In a toroidal coil winder, enamelled copper wire (0.2 to 1 mm) slides between a felt pad and this plate, which keeps it tight. Places are (rearward, up) in mm from the axis of the winding ring.
- Sliding face: flush with the ring's side, where the wire runs.
- Felt: 62 × 55, centred on (−4, −2), turned 6° with its rear end down. Back nearly all of it.
- Support: a stem with a head 16 across, joined to the rear face at (−22.5, 2.5).
- Stay inside the ring, radius 67.5.
- Rollers 27.6 across turn in the same plane at (44.6, 31.3), (44.6, −31.3) and (−12.3, −53.1).
- The largest coil reaches back to −44.5, between heights −14 and 11.
- For 30 N of wire pull, with friction of 0.25 on each side, the felt presses with 30/(2 × 0.25) = 60 N.
- Dry air, constant rubbing by wire that must not be scratched.
- 150 a year.

The neighbours draw this outline. It is a flat plate of about 84 × 69 mm that backs the felt except for a narrow wedge at its upper rear corner. The rear is stepped to pass the two rear rollers by about 2 mm, and the front edge is set back to pass the largest coil by 4.

Loops of wire slide across the face and off its edges, so the corners are rounded, at 3 to 20 mm, and the face is polished. A laser leaves square edges, sharp enough to scratch the enamel, so after cutting the sliding face gets a radius of 0.3 mm all round, polished like the face. Stainless 304 suits that: it needs no coating, which the wire would wear through, and it can be brazed to the stem, so no screw head breaks the sliding face.

A flat shape with an irregular outline is cheapest cut by laser from sheet, here 1 mm thick, and 150 a year would not pay for a stamping tool. The plate has no holes: nothing needs one, and a rim where the loops slide could scrape them.

The model, in build123d:

```python
"""Backing plate.

x runs rearward and y up, from a point at (-16.5, -0.5) from the winding ring's axis. The sliding face is at z = BACKING_T.
"""

from build123d import *

BACKING_T = 1
BACKING = [(-25, -30), (45, -36), (45, -22), (57, -8), (57, 17), (-29, 34), (-22, 15)]
BACKING_EDGE_R = 0.3  # round the sliding face, polished; loops of wire slide off it


def outline(points, radii=None):
    """A face through corners, of which those in radii {index: radius} are rounded."""
    face = Face(Wire.make_polygon(points))
    for k, r in (radii or {}).items():
        face = face.fillet_2d(r, [face.vertices().sort_by_distance((*points[k], 0))[0]])
    return face


def slab(face, z0, z1, mode=Mode.ADD):
    extrude(Pos(0, 0, z0) * face, z1 - z0, dir=(0, 0, 1), mode=mode)


with BuildPart() as p:
    slab(outline(BACKING, {0: 5, 1: 5, 2: 10, 3: 10, 4: 5, 5: 3, 6: 20}), 0, BACKING_T)
    fillet(p.edges().group_by(Axis.Z)[-1], BACKING_EDGE_R)

result = p.part
```
